Job: take the last gear mesh of a small servo and turn the horn. Heights are in mm from the wheel's underside.

- Driven at 11.05 centres by a 9-tooth pinion: module 0.65, 22.5°, shift +0.2, teeth from 0.4 to 6.0. Ratio 25:9. The pinion's own wheel, 14.7 across, turns above this one from 6.0 to 9.6, and reaches to 3.7 from the shaft's axis.
- Lower bearing 6×10×2.5 at 0–2.5, standing on a fixed journal inside the wheel. Upper bearing, same size, at 9.9–12.4, held by its outside. A rubber ring seals on the shaft up to 13.5.
- Horn: 25-tooth spline, 5.9 across, from 14.8 to 18.2, kept on by a 2.6×8 thread-forming screw.
- A nylon key, 4.8×3.4×2, lies at 2.9–4.9 and must turn without play, yet slide across its width.
- Fixed stop faces at 70° either side of the pinion's direction, from radius 5.4 outwards and from height 6.0 up. Travel 180°.
- Stall 0.93 N m, with 47 N sideways at the horn.
- 20,000 a year.

Wheel, shaft, spline and stop lug are one PA6-GF30 moulding, so no joint has to carry the 0.93 N m. The upper journal (5.99 mm) and the lower bearing's seat (9.98 mm) are turned after moulding. One bearing then slips on and the other presses in by its outer ring.

The wheel has 25 teeth with a shift of -0.2 to suit the pinion at standard centres. Its face is 5.7 mm. The tooth force is 0.93 N m / 8.125 mm = 114 N.

The spline root is the weakest part of the shaft: 930 N mm / 28 mm³ = 33 MPa in shear, with the screw's hole taken off.

The lug spans 40° at radii 5.4 to 7.1, which gives 180° between the stops. At stall it takes about 149 N on 6.8 mm² of root, or 22 MPa in shear.

The key's socket is 4.72 mm long, to grip, and 3.8 mm wide, to let it slide. A coring above it thins the shaft's middle.

The part in build123d (millimetres):

```python
"""Output gear. Wheel, stop lug, bearing seats and spline in one piece; z = 0 is the wheel's underside."""

import math
from collections import namedtuple
from build123d import *

DRAFT = 1
DEEP_DRAFT = 0.5
FLOAT = 0.2
LEAD_IN = 0.3
CHAMFER = 0.15
Z_CROWN = 38.6
Gear = namedtuple("Gear", "module teeth pressure_angle shift tip_d form_d backlash")
OUTPUT_WHEEL = Gear(0.65, 25, 22.5, -0.2, 17.15, 15.2, 0)
Z_OUTPUT, OUTPUT_FACE = 24.5, 5.7
SLIP = 0.01
PRESS = 0.02
SPLINE_TEETH, SPLINE_D, SPLINE_ROOT_D, SPLINE_LAND = 25, 5.9, 5.35, 0.2
Z_SPLINE = 39.3
Z_SPLINE_TOP = 42.7
HORN_PILOT_D, HORN_PILOT_DEPTH, CORING_D, Z_CORING = 2.2, 8.5, 3.4, 33
BEARING_BORE = 6
BEARING_D = 10
BEARING_W = 2.5
OUTER_RING_BORE = 8.8
JOURNAL_D, BEARING_SEAT_D = BEARING_BORE - SLIP, BEARING_D - PRESS
Z_UPPER_BEARING, COLLAR_D, RING_RELIEF = 34.4, 6.7, 0.15
Z_COLLAR = Z_UPPER_BEARING - FLOAT
LUG_ANGLE = 40
LUG_RADII = (5.4, 7.1)
LUG_H = 2.2
KEY_L, KEY_W, KEY_H, KEY_R, KEY_GRIP, KEY_SLIDE, Z_KEY = 4.8, 3.4, 2, 0.6, 0.08, 0.4, 27.4
UP = (Align.CENTER, Align.CENTER, Align.MIN)
FLIP = Rot(180, 0, 0)


def level(z):
    return Plane.XY.offset(z)


def lean(height, angle=DRAFT):
    """How far a drafted face moves in over a height."""
    return height * math.tan(math.radians(angle))


def polar(radius, degrees):
    return radius * math.cos(math.radians(degrees)), radius * math.sin(math.radians(degrees))


def gear_outline(gear, pinion=False):
    """Involute teeth, and roots that are one arc from flank to flank. A wheel has a tooth on +x, a pinion a gap on -x."""
    pitch, pitch_r, form_r = 360 / gear.teeth, gear.module * gear.teeth / 2, gear.form_d / 2
    base_r = pitch_r * math.cos(math.radians(gear.pressure_angle))
    thickness = gear.module * (math.pi / 2 + 2 * lean(gear.shift, gear.pressure_angle)) - gear.backlash

    def roll(r):
        return math.sqrt(max((r / base_r) ** 2 - 1, 0))

    def half_angle(r):
        return math.degrees(thickness / (2 * pitch_r) + roll(pitch_r) - math.atan(roll(pitch_r)) - roll(r) + math.atan(roll(r)))

    foot, tip = roll(form_r), roll(gear.tip_d / 2)
    flank = [base_r * math.hypot(1, foot + (tip - foot) * k / 5) for k in range(6)]
    with BuildSketch() as outline:
        with BuildLine():
            for tooth in range(gear.teeth):
                at = pitch * tooth + (180 + pitch / 2 if pinion else 0)
                rising, falling = (Spline(*(polar(r, at + side * half_angle(r)) for r in flank)) for side in (-1, 1))
                Line(rising @ 1, falling @ 1)
                root = polar(form_r, at + half_angle(form_r)), polar(form_r, at + pitch - half_angle(form_r))
                if form_r < base_r:
                    Line(falling @ 0, root[0])
                    Line(root[1], polar(base_r, at + pitch - half_angle(base_r)))
                TangentArc(*root, tangent=polar(-1, at + half_angle(form_r) - math.degrees(math.atan(foot))))
        make_face()
    return outline.sketch


def socket(diameter, depth):
    """A hole along +z with a lead-in at its mouth."""
    r = diameter / 2
    with BuildPart() as hole:
        with BuildSketch(Plane.XZ):
            Polygon((0, 0), (r + CHAMFER, 0), (r, LEAD_IN), (r, depth), (0, depth), align=None)
        revolve(axis=Axis.Z)
    return hole.part


def drafted(diameter, height, angle=DRAFT):
    """A round boss or core along +z that has this diameter at its foot."""
    with BuildPart() as cone:
        Cone(diameter / 2, diameter / 2 - lean(height, angle), height, align=UP)
    return cone.part


def spline():
    """Futaba 25-tooth spline, with a lead-in for the horn."""
    height, pitch, land = Z_SPLINE_TOP - Z_SPLINE, 360 / SPLINE_TEETH, math.degrees(SPLINE_LAND / SPLINE_D)
    tooth = [(SPLINE_D / 2, -land), (SPLINE_D / 2, land), (SPLINE_ROOT_D / 2, (pitch - land) / 2), (SPLINE_ROOT_D / 2, (pitch + land) / 2)]
    with BuildPart() as teeth:
        with BuildSketch():
            Polygon(*(polar(r, k * pitch + angle) for k in range(SPLINE_TEETH) for r, angle in tooth), align=None)
        extrude(amount=height, taper=DEEP_DRAFT)
        Cone(SPLINE_D / 2 - CHAMFER + height, SPLINE_D / 2 - CHAMFER, height, align=UP, mode=Mode.INTERSECT)
    return teeth.part


z_journal, z_sealing, z_spline, z_top = (z - Z_OUTPUT for z in (Z_COLLAR, Z_CROWN, Z_SPLINE, Z_SPLINE_TOP))
with BuildPart() as gear:
    extrude(gear_outline(OUTPUT_WHEEL), OUTPUT_FACE)
    with BuildSketch(Plane.XZ):
        Polygon((0, OUTPUT_FACE), (COLLAR_D / 2 + lean(z_journal - OUTPUT_FACE), OUTPUT_FACE), (COLLAR_D / 2, z_journal),
                (JOURNAL_D / 2, z_journal), (JOURNAL_D / 2, z_sealing), (SPLINE_D / 2 + SLIP, z_spline), (0, z_spline), align=None)
    revolve(axis=Axis.Z)
    with Locations(level(z_spline)):
        add(spline())
    with BuildSketch(level(OUTPUT_FACE)):
        Polygon(*(polar(LUG_RADII[k], 180 + side * LUG_ANGLE / 2) for k, side in ((0, -1), (1, -1), (1, 1), (0, 1))), align=None)
    extrude(amount=LUG_H, taper=DRAFT)
    # From below: the lower bearing's seat, the key's socket, and a coring
    add(socket(BEARING_SEAT_D, BEARING_W), mode=Mode.SUBTRACT)
    Cylinder(OUTER_RING_BORE / 2, BEARING_W + RING_RELIEF, align=UP, mode=Mode.SUBTRACT)
    with BuildSketch():
        RectangleRounded(KEY_W + KEY_SLIDE, KEY_L - KEY_GRIP, KEY_R)
    extrude(amount=Z_KEY + KEY_H - Z_OUTPUT, mode=Mode.SUBTRACT)
    add(drafted(CORING_D, Z_CORING - Z_OUTPUT), mode=Mode.SUBTRACT)
    with Locations(Pos(0, 0, z_top) * FLIP):
        add(socket(HORN_PILOT_D, HORN_PILOT_DEPTH), mode=Mode.SUBTRACT)

result = gear.part
```
